A 40 kg benchtop machine needs a floor that carries its electrics and stands on four rubber feet of 38 mm with M6 screws, two of which may briefly take all the weight. Taking the front joint of the base on its centreline as datum, the floor goes in from below between side walls 360 mm apart, a rear panel 495 back and a console rebate 22 forward and 3 high; ledges 15 wide along both walls take M4 screws at 172.5 either side, 60, 247.5 and 435 back, and the console takes three at 11 forward, in the centre and 110 either side. On top go a supply of 115 x 215 (M4, 50 x 150), three drivers of 76 x 118 (M3, 112 apart), a card of 160 x 100 (M3, 150 x 90) and two M4 earth studs, cooled by a fan in the rear panel 68 right of centre; 400 a year.

I make it a flat plate of 3 mm DC01 steel, laser-cut and powder-coated, which fills the rebate's height and needs no bends. It has 0.6 mm of room at all four edges, so it goes in from below after the console is on.

The feet stand 150 mm either side of the centre, 15 mm inside the ledges' edges. With the machine on two feet, 196 N x 15 mm on a strip as wide as a foot, less its 8.7 mm nut hole, gives 67 MPa, low for this steel. Clinch nuts hold the feet, so they screw on from below.

Steel 3 mm thick also takes the M3 threads for drivers and card directly. The drivers stand in a row on the left, the supply on the right and the card in front.

Nine slots of 60 x 4 mm lie at the front left, diagonally opposite the fan, so that the air crosses the base between drivers and supply.

The model, in CadQuery:

```python
"""Pan."""

import cadquery as cq

DROP_PLAY = 0.6  # at each edge of the pan, toward the sides, console and rear panel
BASE_W = 420
BASE_L = 495
SIDE_W = 30
LEDGE_W = 15
LEDGE_X = BASE_W / 2 - SIDE_W - LEDGE_W / 2
INNER_W = BASE_W - 2 * SIDE_W
PAN_T, PAN_NOSE, PAN_SCREW_YS = 3, 22, (60, BASE_L / 2, 435)
PAN_VENTS = [(x, 75) for x in range(-150, -69, 10)]
VENT_W, VENT_L = 4, 60
FEET = [(x, y) for x in (-150, 150) for y in (22, BASE_L - 22)]
CONSOLE_SCREW_XS = (-110, 0, 110)
SUPPLY_AT = (102, 308)
SUPPLY_PITCH = (50, 150)
DRIVER_X = -100
DRIVER_YS = (185, 310, 432)
DRIVER_PITCH = 112
CARD_AT = (30, 88)
CARD_PITCH = (150, 90)
INLET_EARTH_AT = (80, 432)
EARTH_AT = (140, 440)
CLEARANCE = {3: 3.4, 4: 4.5, 5: 5.5, 6: 6.6}


def both(*points):
    return [(side * x, y) for x, y in points for side in (-1, 1)]


def grid(pitch, x=0, y=0):
    return [(x + i * pitch[0] / 2, y + j * pitch[1] / 2) for i in (-1, 1) for j in (-1, 1)]


def centred(length):
    return -length / 2, length / 2


DRIVER_SCREWS = [(DRIVER_X, y + end) for y in DRIVER_YS for end in centred(DRIVER_PITCH)]
PAN_EDGE_HOLES = both(*[(LEDGE_X, y) for y in PAN_SCREW_YS]) + [(x, -PAN_NOSE / 2) for x in CONSOLE_SCREW_XS]
PAN_SUPPLY_HOLES = grid(SUPPLY_PITCH, *SUPPLY_AT)
PAN_EARTH_HOLES = [INLET_EARTH_AT, EARTH_AT]

pan = (
    cq.Workplane("XY")
    .box(INNER_W - 2 * DROP_PLAY, BASE_L + PAN_NOSE - 2 * DROP_PLAY, PAN_T, centered=(True, False, False))
    .translate((0, DROP_PLAY - PAN_NOSE, 0))
    .edges("|Z")
    .fillet(2)
    .faces(">Z")
    .workplane(origin=(0, 0, PAN_T))
    .pushPoints(PAN_VENTS)
    .slot2D(VENT_L, VENT_W, 90)
    .cutThruAll()
    .pushPoints(PAN_EDGE_HOLES + PAN_SUPPLY_HOLES + PAN_EARTH_HOLES)
    .hole(CLEARANCE[4])
    .pushPoints(FEET)
    .hole(8.7)  # for M6 clinch nuts
    .pushPoints(DRIVER_SCREWS + grid(CARD_PITCH, *CARD_AT))
    .hole(3)
)

result = pan
```
